Gas inside a sealed high-voltage switch has to stay dry for years. A bag of molecular sieve hangs under the tank's lid, and this part holds it there.

- Bag: 60 × 120 × 24 mm, soft, 120 g.
- The lid offers two M6 studs 148 mm apart, in line with the bag's length. Each is 12 mm long, has a weld flange 7.5 mm across and 1 mm high at its root, and takes a 12 mm washer and a nut set with thread-locking compound.
- The gas must reach the bag freely.
- The bag must not slip out in any direction when the switch snaps open or shut, 10,000 times.
- A fitter puts in a fresh bag just before the lid is closed, so it must go in within a minute or so.
- Room: 144 mm between two ribs on the lid, across the bag, and 58 mm down to the insulating frame.
- Nothing may rust or shed flakes into the gas.
- 1,000 a year.

The load is a 120 g bag, so 1 mm sheet is plenty. The sheet is 304, which needs no coating that could flake into the gas. One blank, laser-cut and folded, makes the whole cage.

It is a tray that hangs with its open side against the lid, 120 mm long and 24 mm deep inside, with a foot at each end for a stud. Two folded tabs close the long sides, 60 mm apart. Each tab is 60 mm long, half the bag's length, so it stops the bag while gas enters beside it. Eight 14 mm holes in the floor open another 8 × 154 = 1230 mm² to the gas, and the 10 mm strips between them hold the bag in.

The stud holes are 8.5 mm, not the usual 6.6 mm for M6. They drop over the 7.5 mm weld flanges, which are as high as the sheet is thick, so the feet lie flat on the lid. But an M6 washer alone would meet the flange as soon as the foot, and where the flange stands even 0.1 mm above the sheet, the nut would leave the foot loose, to rattle and wear at every snap. So a stainless M8 washer, 8.4 mm in the bore and 1.6 mm thick, goes on each foot, round the flange and under the M6 washer. Foot, washers and nut then take 1 + 1.6 + 1.6 + 5.2 = 9.4 mm of the 12 mm stud. Two nuts are all the fitter has to undo to change the bag.

The model, in OpenSCAD:

```openscad
// Desiccant cage, drawn upside down: z = 0 is the lid's underside, and z runs down into the tank.

$fn = 96;
eps = 0.01;

SIDES = [-1, 1];

// under the lid, so that the bag goes in fresh as the tank is closed
DRYER = [60, 120, 24];
CAGE_T = 1;
CAGE_R = 1.5;
CAGE_STUD = 74;

wall = DRYER[1] / 2 + CAGE_T / 2;
low = CAGE_T / 2;
top = DRYER[2] + CAGE_T / 2;
end = (DRYER[0] + CAGE_T) / 2;

function bearing(a, b) = atan2(b[1] - a[1], b[0] - a[0]);
function normal(a) = [-sin(a), cos(a)];

// One bend at b, on the line d to the left of the middle line of radius r.
function bend(a, b, c, r, d) =
    let (
        start = bearing(a, b),
        turn = bearing(b, c) - start,
        s = sign(turn),
        centre = b - r * tan(abs(turn) / 2) * [cos(start), sin(start)]
                 + s * r * normal(start),
        steps = ceil($fn * abs(turn) / 360)
    )
    [for (i = [0 : steps]) centre + (d - s * r) * normal(start + turn * i / steps)];

// One side of the strip, from its first end to its last.
function edge(points, r, d) =
    let (n = len(points) - 1)
    concat(
        [points[0] + d * normal(bearing(points[0], points[1]))],
        [for (i = [1 : n - 1])
            each bend(points[i - 1], points[i], points[i + 1], r, d)],
        [points[n] + d * normal(bearing(points[n - 1], points[n]))]
    );

// The section of a strip t thick, bent along its middle line with this inside radius.
module folded(points, t, radius) {
    left = edge(points, radius + t / 2, t / 2);
    right = edge(points, radius + t / 2, -t / 2);
    polygon(concat(left, [for (i = [len(right) - 1 : -1 : 0]) right[i]]));
}

module sheet() {
    rotate([90, 0, 90])
        linear_extrude(DRYER[0] - 2 * CAGE_R, center = true)
            folded([[-CAGE_STUD - 10, low], [-wall, low], [-wall, top],
                    [wall, top], [wall, low], [CAGE_STUD + 10, low]],
                   CAGE_T, CAGE_R);
}

// two tabs stop the bag at its long sides
module tabs() {
    rotate([90, 0, 0])
        linear_extrude(60, center = true)
            difference() {
                folded([[-end, 6], [-end, top], [end, top], [end, 6]], CAGE_T, CAGE_R);
                square([DRYER[0] - 2 * CAGE_R - 2 * eps, 3 * top], center = true);
            }
}

difference() {
    union() {
        sheet();
        tabs();
    }
    // clear the studs' weld flanges; an M8 washer goes round each, under the M6 washer
    for (s = SIDES)
        translate([0, s * CAGE_STUD, -1])
            cylinder(r = 4.25, h = top + 3);
    for (x = [-12, 12], y = [-36 : 24 : 36])
        translate([x, y, -1])
            cylinder(r = 7, h = top + 3);
}
```
